This tyre gives a robotic mower its grip on wet grass, on slopes up to 25%. It sits on a plastic rim whose seat widens from 114.2 to 115 mm radius over a width of 48.5 mm, ending at a lip of 120 mm radius. Six evenly spaced keys on the seat, 6 mm wide at its small end, stand 1.5 mm proud. The axle runs 130 mm above the ground. Each wheel carries 82 N, or 250 N in a shock, and up to 20 N m of drive torque at about 1 m/s. Sun, rain, mud and fertiliser are everyday conditions. The yearly need is 1,600.

Grip without clogging decides the tread, and weather decides the rubber: EPDM resists sun, water and fertiliser. The tyre is pressed from a weighed charge in a mould that parts along the middle of the tread.

The axle height fixes the outside at 260 mm. Forty-eight blocks, 13 mm wide, 16 mm long and 6 mm high, stand in two staggered rows. One side's blocks follow each other every 34 mm, which leaves 21 mm gaps for mud to fall out, while the other row fills in the contact. The blocks narrow slightly away from the middle, so each mould half draws off.

The body is 248 mm across at the middle and falls to 240 mm at the edges, flush with the rim's lip. Grooves inside take the six keys. At 20 N m these carry 20 / 0.115 / 6 = 29 N each, about 0.4 MPa on the rubber, so the drive does not rely on adhesive alone.

The model, in CadQuery:

```python
"""Tyre."""

import math
import cadquery as cq


def tan(degrees):
    return math.tan(math.radians(degrees))


WHEEL_DRAFT = 1
RIM_R, RIM_SEAT_R, RIM_FACE, RIM_BACK, RIM_LIP = 120, 115, 20.5, -31.5, 3.5
TYRE_R, LUGS, LUG_WIDE, LUG_LONG, LUG_HIGH = 124, 24, 13, 16, 6
TYRE_WIDE = RIM_FACE - RIM_LIP - RIM_BACK
TYRE_KEYS, TYRE_KEY = 6, (6, 1.5)


def spun(points):
    """A half section (radius, z), turned about z."""
    return cq.Workplane("XZ").polyline(points).close().revolve(360, (0, 0, 0), (0, 1, 0))


def rim_seat(grow=0):
    """The tyre's seat: drafted, with keys that drive the tyre."""
    spread = TYRE_WIDE * tan(WHEEL_DRAFT)
    foot = RIM_SEAT_R - spread + grow
    seat = spun([(0, RIM_BACK), (foot, RIM_BACK), (RIM_SEAT_R + grow, RIM_BACK + TYRE_WIDE), (0, RIM_BACK + TYRE_WIDE)])
    wide, high = TYRE_KEY[0] / 2 + 2 * grow, foot + TYRE_KEY[1] + grow
    deep = high - (foot - 3)
    key = (
        cq.Workplane("XY", origin=(high - deep / 2, 0, RIM_BACK))
        .rect(deep, 2 * wide)
        .workplane(offset=TYRE_WIDE)
        .rect(deep + 2 * spread, 2 * (wide + spread))
        .loft(ruled=True)
    )
    keys = (
        cq.Workplane("XY")
        .polarArray(0, 180 / TYRE_KEYS, 360, TYRE_KEYS)
        .eachpoint(lambda loc: key.val().moved(loc))
    )
    return seat.union(keys)


def make_tyre():
    middle = RIM_BACK + TYRE_WIDE / 2
    tyre = (
        spun([
            (100, RIM_BACK),
            (RIM_R, RIM_BACK),
            (TYRE_R - 0.5, RIM_BACK + 8),
            (TYRE_R, middle),
            (TYRE_R - 0.5, RIM_BACK + TYRE_WIDE - 8),
            (RIM_R, RIM_BACK + TYRE_WIDE),
            (100, RIM_BACK + TYRE_WIDE),
        ])
        .edges("%CIRCLE")
        .edges(cq.selectors.RadiusNthSelector(-2))
        .fillet(6)
        .cut(rim_seat(0.05))
    )

    half = LUG_WIDE / 2
    lug = (
        cq.Workplane("YZ", origin=(RIM_R, 0, 0))
        .polyline([(-half, 0), (half, 0), (half - 0.5, LUG_LONG), (0.5 - half, LUG_LONG)])
        .close()
        .extrude(12)
        .edges("|X and >Z")
        .fillet(5)
        .intersect(spun([(0, 0), (TYRE_R + LUG_HIGH, 0), (TYRE_R + LUG_HIGH - 0.5, LUG_LONG + 1), (0, LUG_LONG + 1)]))
    )
    pair = lug.union(lug.rotate((0, 0, 0), (1, 0, 0), 180).rotate((0, 0, 0), (0, 0, 1), 180 / LUGS))
    lugs = (
        cq.Workplane("XY", origin=(0, 0, middle))
        .polarArray(0, 0, 360, LUGS)
        .eachpoint(lambda loc: pair.val().moved(loc))
    )
    return tyre.union(lugs)


result = make_tyre()
```
